- Drives an open roller chain from a gearmotor in a snow rover.
- Chain: ISO 081, 12.7 mm pitch, 7.75 mm rollers, 3.3 mm between inner plates. It runs to a 42-tooth wheel, and the reduction wanted is 3.5.
- Chain's middle plane: 13 mm from the motor's face. The two wheels may be up to 1 mm out of line.
- Motor shaft: 12 mm, ending 29 mm from the face. Its 4 mm key lies from 9 to 27 mm, with its top 7.5 mm from the axis.
- Screw heads stand up to 6 mm from the motor's face.
- Torque: 8 N m lasting, 17 N m peak.
- Wet, without a cover, −40 °C.
- Quantity: one a year.

A reduction of 3.5 from 42 teeth means 12 teeth, on a pitch circle of 49 mm. So few teeth meet the chain often, and they run wet, so I make it of stainless 303. The blank is turned and the teeth are milled.

At peak the key presses with 17 / 0.006 = 2.8 kN on about 13.5 × 1.5 mm, or 140 MPa. The steel bears that as well.

The teeth are 3 mm thick in the chain's 3.3 mm. On both sides they curve in to 1.4 mm at the tips, which leads them between the link plates when the wheels are out of line.

A 28 mm boss makes the piece 17 mm long and covers most of the key. It stays inside the link plates' path and leaves 6 mm of wall over the keyway. An M5 set screw, a quarter turn from the key, holds the sprocket on the shaft.

The part in FreeCAD (millimetres):

```python
"""Sprocket. Its toothed end is z = 0, 11.5 mm from the motor's face, and z points away from the motor."""

import FreeCAD as App
import Part
from FreeCAD import Vector
from math import acos, cos, degrees, pi, radians, sin

PLATE_T = 3
BREAK = 0.5
CHAIN_P = 12.7
ROLLER_D = 7.75
SPROCKET_TEETH = 12
TOOTH_H = 3
TOOTH_SEAT, TOOTH_SEAT_OUT, SEATING_ANGLE, FLANK_SHARE = 4, 0.1, 132, 0.14  # between the least and the greatest gap of ISO 606
SIDE_RELIEF, SIDE_R = 0.8, CHAIN_P  # of ISO 606, at the tips and its radius: it leads the teeth in between the link plates
SPROCKET_BOSS, SPROCKET_L = 28, 17
MOTOR_SHAFT_D = 12
MOTOR_KEY_W = 4
MOTOR_KEYWAY_TO = 7.8
RELIEF_ANGLE = degrees(acos(1 - SIDE_RELIEF / SIDE_R))
RELIEF_H = SIDE_R * sin(radians(RELIEF_ANGLE))


def polar(radius, angle):
    return Vector(radius * cos(radians(angle)), radius * sin(radians(angle)), 0)


def pitch_radius(teeth):
    return CHAIN_P / 2 / sin(pi / teeth)


def tip_radius(teeth):
    return pitch_radius(teeth) * cos(pi / teeth) + TOOTH_H


def tooth_gap(teeth):
    """Gap between two teeth with a roller's seat on +x; seats and flanks are those of ISO 606."""
    seat, flank = Vector(pitch_radius(teeth) + TOOTH_SEAT_OUT, 0, 0), FLANK_SHARE * ROLLER_D * (teeth + 2)
    outward = 180 - (SEATING_ANGLE - 90 / teeth) / 2
    root, pivot = seat + polar(TOOTH_SEAT, outward), seat + polar(TOOTH_SEAT + flank, outward)
    middle, tip = [pivot - polar(flank, outward + degrees(share * TOOTH_H / flank)) for share in (1, 2)]
    below = [Vector(point.x, -point.y, 0) for point in (root, middle, tip)]
    out = Vector(TOOTH_H, 0, 0)
    edges = [
        Part.Arc(below[0], seat - Vector(TOOTH_SEAT, 0, 0), root).toShape(),
        Part.Arc(root, middle, tip).toShape(),
        Part.LineSegment(tip, tip + out).toShape(),
        Part.LineSegment(tip + out, below[2] + out).toShape(),
        Part.LineSegment(below[2] + out, below[2]).toShape(),
        Part.Arc(below[2], below[1], below[0]).toShape(),
    ]
    return Part.Face(Part.Wire(edges))


def toothed_disc(teeth):
    """Its teeth thin toward their tips on both sides."""
    tip = tip_radius(teeth)
    flat = tip - RELIEF_H
    half = radians(RELIEF_ANGLE / 2)
    arc_x, arc_drop = flat + SIDE_R * sin(half), SIDE_R * (1 - cos(half))
    corners = [
        Vector(flat, 0, 0),
        Vector(0, 0, 0),
        Vector(0, 0, PLATE_T),
        Vector(flat, 0, PLATE_T),
        Vector(tip, 0, PLATE_T - SIDE_RELIEF),
        Vector(tip, 0, SIDE_RELIEF),
    ]
    edges = [
        Part.LineSegment(corners[0], corners[1]).toShape(),
        Part.LineSegment(corners[1], corners[2]).toShape(),
        Part.LineSegment(corners[2], corners[3]).toShape(),
        Part.Arc(corners[3], Vector(arc_x, 0, PLATE_T - arc_drop), corners[4]).toShape(),
        Part.LineSegment(corners[4], corners[5]).toShape(),
        Part.Arc(corners[5], Vector(arc_x, 0, arc_drop), corners[0]).toShape(),
    ]
    disc = Part.Face(Part.Wire(edges)).revolve(Vector(0, 0, 0), Vector(0, 0, 1), 360)
    gap = tooth_gap(teeth).extrude(Vector(0, 0, PLATE_T))
    for i in range(teeth):
        disc = disc.cut(gap.rotated(Vector(0, 0, 0), Vector(0, 0, 1), 360 * i / teeth))
    return disc


SPROCKET_SCREW_Z = (PLATE_T + SPROCKET_L) / 2

sprocket = toothed_disc(SPROCKET_TEETH)
sprocket = sprocket.fuse(Part.makeCylinder(SPROCKET_BOSS / 2, SPROCKET_L)).removeSplitter()
sprocket = sprocket.cut(Part.makeCylinder(MOTOR_SHAFT_D / 2, SPROCKET_L))
rims = [
    edge for edge in sprocket.Edges
    if isinstance(edge.Curve, Part.Circle) and edge.isClosed()
    and (edge.Curve.Radius < SPROCKET_BOSS / 4 or edge.Curve.Center.z > PLATE_T + 1)
]
sprocket = sprocket.makeChamfer(BREAK, rims)
sprocket = sprocket.cut(Part.makeBox(MOTOR_KEYWAY_TO, MOTOR_KEY_W, SPROCKET_L, Vector(0, -MOTOR_KEY_W / 2, 0)))
sprocket = sprocket.cut(Part.makeCylinder(2.5, SPROCKET_BOSS, Vector(0, 0, SPROCKET_SCREW_Z), Vector(0, 1, 0)))

result = sprocket
Part.show(result)
```
